- Upright of a welding positioner; one stands at each end of a turning work frame.
- Stands on a foot plate whose top is 20 mm above the floor, and carries a top plate whose underside is at 685 mm. Both are welded on.
- The top plate's M12 screws go up from below, at (±96, ±50) mm from the middle. Their heads are 18 mm across and need a straight key.
- Floor anchors and levelling screws stand at ±108 mm in the foot plate.
- A pad for a floor beam, 190 × 165 mm, is welded to one side, centred 110 mm above the floor.
- Load: half of 300 kg, and 1,100 N m of peak drive torque at the top
- Painted, in a welding shop; 400 a year

Stiffness decides here, since the work must not sway when the drive starts. I use square tube of 160 mm with a 6 mm wall. At 1,100 N m its top moves about 0.08 mm, where a tube of 100 × 5 mm would move 0.4 mm. The stress is only about 6 MPa.

The screws set the upper limit. Their heads begin 87 mm from the middle, and the tube's side is at 80 mm, so the screws pass with 7 mm to spare. The anchors, further out, stay clear too.

Square tube also gives the beam's pad a flat side to weld to. S235 is sawn to 665 mm, the distance between the plates, and needs no other work. The plates take all the holes.

The model, in OpenSCAD:

```openscad
// Column. Z = 0 is the tube's lower end, on the foot plate, 20 mm above the floor.

$fn = 96;

STATION_H = 955;
STOCK_FOOT = -250;
// four columns join the beams to headstocks and tailstocks
COLUMN = 160;
COLUMN_WALL = 6;
COLUMN_T = 20;
COLUMN_H = STATION_H + STOCK_FOOT;

side = COLUMN;
wall = COLUMN_WALL;
length = COLUMN_H - 2 * COLUMN_T;

module oblong(width, height, radius) {
    offset(r = radius)
        square([width - 2 * radius, height - 2 * radius], center = true);
}

linear_extrude(height = length)
    difference() {
        oblong(side, side, 2 * wall);
        oblong(side - 2 * wall, side - 2 * wall, wall);
    }
```
